- Holds a field vehicle's four batteries: 172 x 330 x 220 mm and 30 kg each, two by two.
- Datum: the middle of the four. They stand 10 mm apart, and foam needs 10 mm between them and any wall.
- They slide in from the front. A separate angle then closes the front, held by two M8 screws 100 mm each side of the middle and 372 mm ahead of it.
- One M8 rod at the datum pulls down a strap over all four.
- Below: two level cross tubes, 50 mm wide, 275 mm ahead of and behind the datum; welding is possible.
- Side rails leave 610 mm of width.
- Shocks to 3 g, slopes of 20%, damp. 10 a year.

The batteries must slide in yet not slide out, so the tray has walls on three sides and an open front. It is one piece of 3 mm S235, laser-cut and folded, which needs no tool at ten a year.

The base is 380 mm wide over its lips and runs 390 mm forward, to give the closing angle a foot. The side and rear lips are 35 mm high. They stop the batteries and also stiffen the sheet: 120 kg over the 550 mm between tubes gives about 81 N m, or 37 MPa with the lips and some 110 MPa at 3 g. A flat sheet would see about 140 MPa at rest and yield in a shock.

The rear corners stay open, so nothing needs welding there and water can leave. Three 9 mm holes take the rod and the two screws.

The model, in build123d:

```python
"""Battery tray."""

import math
from typing import NamedTuple
from build123d import *

X = (1, 0, 0)
Y = (0, 1, 0)
Z = (0, 0, 1)
MX = (-1, 0, 0)
MY = (0, -1, 0)
CUT = Mode.SUBTRACT
PITCH = {3: 0.5, 4: 0.7, 5: 0.8, 6: 1, 8: 1.25, 10: 1.5, 12: 1.75, 14: 2, 16: 2, 20: 2.5}  # ISO coarse threads
CORE = {3: 2.5, 4: 3.3, 5: 4.2, 6: 5, 8: 6.8, 10: 8.5, 12: 10.2, 14: 12, 16: 14}  # tap drills
CLEAR = {3: 3.4, 4: 4.5, 5: 5.5, 6: 6.6, 8: 9, 10: 11, 12: 13.5, 14: 16, 16: 18, 20: 21}  # clearance drills
FIT = 0.04  # play of a spigot in its seat
LEAD = 0.5  # lead-in chamfer
SLOT_RUN = 2  # a dowel's slot is this much longer than wide


class Holes(NamedTuple):
    """A pattern of holes: their mouths, the way out of the face, diameter or thread, and depth.
    kind: drill (through), blind, tap (blind thread), nut (thread right through), ream (blind), slot (for a dowel), pocket (milled) or seat (milled to a fit, with a lead-in)."""
    at: list
    out: tuple
    d: float
    depth: float
    kind: str = "drill"
    passage: float = 0  # depth of a tap drill that goes on beyond its thread
    sink: float = 0  # diameter of a 90 degree countersink
    along: tuple = None  # the way that a slot runs


class Sheet(NamedTuple):
    """Folded sheet: its base lies on z = 0, with outside sizes. flaps: side -> (outside lengths of the legs, negative if they fold the other way; inset at the low end; at the high end)."""
    t: float
    x: tuple
    y: tuple
    flaps: dict

    @property
    def r(self):
        return self.t if self.t < 3 else 1.25 * self.t


def facing(origin, out, along=None):
    return Plane(origin, x_dir=along or (Y if abs(out[0]) > 0.9 else X), z_dir=out)


def polar(r, angle):
    return r * math.cos(math.radians(angle)), r * math.sin(math.radians(angle))


def grid(xs, ys, zs):
    return [(x, y, z) for x in xs for y in ys for z in zs]


def both(v, about=0):
    return about - v, about + v


BATTERY, TRAY_T, TRAY_LIP = (172, 330, 220), 3, 35
BATTERY_GAP = 10
STOP_FOOT = 45
TRAY_X, TRAY_Y = (side + 1.5 * BATTERY_GAP + TRAY_T for side in BATTERY[:2])
TRAY = Sheet(TRAY_T, both(TRAY_X), (TRAY_T - TRAY_Y - STOP_FOOT, TRAY_Y), {side: ((TRAY_LIP,), 0, 0) for side in ("+x", "-x", "+y")})
BATTERY_STOP_HOLES = Holes(grid(both(100), [TRAY.y[0] + 18], [TRAY_T]), Z, CLEAR[8], TRAY_T)


def block(xs, ys, zs, mode=Mode.ADD):
    with Locations((xs[0], ys[0], zs[0])):
        Box(xs[1] - xs[0], ys[1] - ys[0], zs[1] - zs[0], align=Align.MIN, mode=mode)


def disc(d, z0, z1, at=((0, 0),), plane=Plane.XY, mode=Mode.ADD):
    with Locations(*[plane.location * Pos(p[0], p[1], z0) for p in at]):
        Cylinder(d / 2, z1 - z0, align=(Align.CENTER, Align.CENTER, Align.MIN), mode=mode)


def dowel_slot(holes):
    with BuildSketch(facing(holes.at[0], holes.out, holes.along)) as sketch:
        SlotCenterToCenter(SLOT_RUN, holes.d + FIT)
    return sketch.sketch


def bore(*patterns):
    for holes in patterns:
        down = (Align.CENTER, Align.CENTER, Align.MAX)
        with Locations(*[facing(p, holes.out) for p in holes.at]):
            Cylinder(holes.d / 2, holes.depth, align=down, mode=CUT)
            if holes.kind == "tap":
                Cylinder(CORE[holes.d] / 2, holes.passage or holes.depth + 3 * PITCH[holes.d], align=down, mode=CUT)
            if holes.kind in ("ream", "slot"):
                Cylinder(holes.d / 2 - 0.1, holes.depth + 1, align=down, mode=CUT)
            if holes.kind == "seat":
                Cone(holes.d / 2, holes.d / 2 + LEAD, LEAD, align=down, mode=CUT)
            if holes.sink:
                Cone(holes.d / 2, holes.sink / 2, (holes.sink - holes.d) / 2, align=down, mode=CUT)
        if holes.kind == "slot":
            extrude(dowel_slot(holes), -holes.depth, mode=CUT)


SIDES = {"+x": X, "-x": MX, "+y": Y, "-y": MY}


def flat_base(sheet):
    """The part of the base that stays flat."""
    return [(lo + (sheet.r + sheet.t) * ("-" + n in sheet.flaps), hi - (sheet.r + sheet.t) * ("+" + n in sheet.flaps)) for n, (lo, hi) in (("x", sheet.x), ("y", sheet.y))]


def flap_run(sheet, side):
    """For each leg of a flap: where the middle of the sheet enters the bend, leaves it and ends, the heading before it, and the sense of the bend."""
    legs, at, heading, out = sheet.flaps[side][0], Vector(0, sheet.t / 2), 0, []
    for k, leg in enumerate(legs):
        sense, r = math.copysign(1, leg), sheet.r + sheet.t / 2
        after = at + Vector(polar(r, heading)) + Vector(polar(r, heading + 90 * sense))
        end = after + Vector(polar(abs(leg) - (sheet.r + sheet.t) * (1 + (k < len(legs) - 1)), heading + 90 * sense))
        out.append((at, after, end, heading, sense))
        at, heading = end, heading + 90 * sense
    return out


def flap_plane(sheet, side):
    """The plane of a flap's section at its low end, and the flap's width along +x or +y."""
    base, (_, low, high), across = flat_base(sheet), sheet.flaps[side], side[1] == "x"
    edge, span = base[not across][side[0] == "+"], base[across]
    origin = (edge, span[0] + low, 0) if across else (span[0] + low, edge, 0)
    return Plane(origin, x_dir=SIDES[side], z_dir=Vector(SIDES[side]).cross(Vector(Z))), span[1] - span[0] - low - high


def flap_section(sheet, side):
    with BuildSketch(flap_plane(sheet, side)[0]) as sketch:
        with BuildLine():
            ends = []
            for s in both(sheet.t / 2):
                for start, after, end, heading, sense in flap_run(sheet, side):
                    a, b = Vector(polar(s, heading + 90)), Vector(polar(s, heading + 90 + 90 * sense))
                    TangentArc(start + a, after + b, tangent=Vector(polar(1, heading)))
                    Line(after + b, end + b)
                ends.append(end + b)
            Line(*ends)
            Line((0, 0), (0, sheet.t))
        make_face()
    return sketch.sketch


def folded(sheet):
    block(*flat_base(sheet), (0, sheet.t))
    for side in sheet.flaps:
        extrude(flap_section(sheet, side), flap_plane(sheet, side)[1], dir=Y if side[1] == "x" else X)


with BuildPart() as part:
    folded(TRAY)
    disc(CLEAR[8], 0, TRAY.t, mode=CUT)
    bore(BATTERY_STOP_HOLES)

result = part.part
```
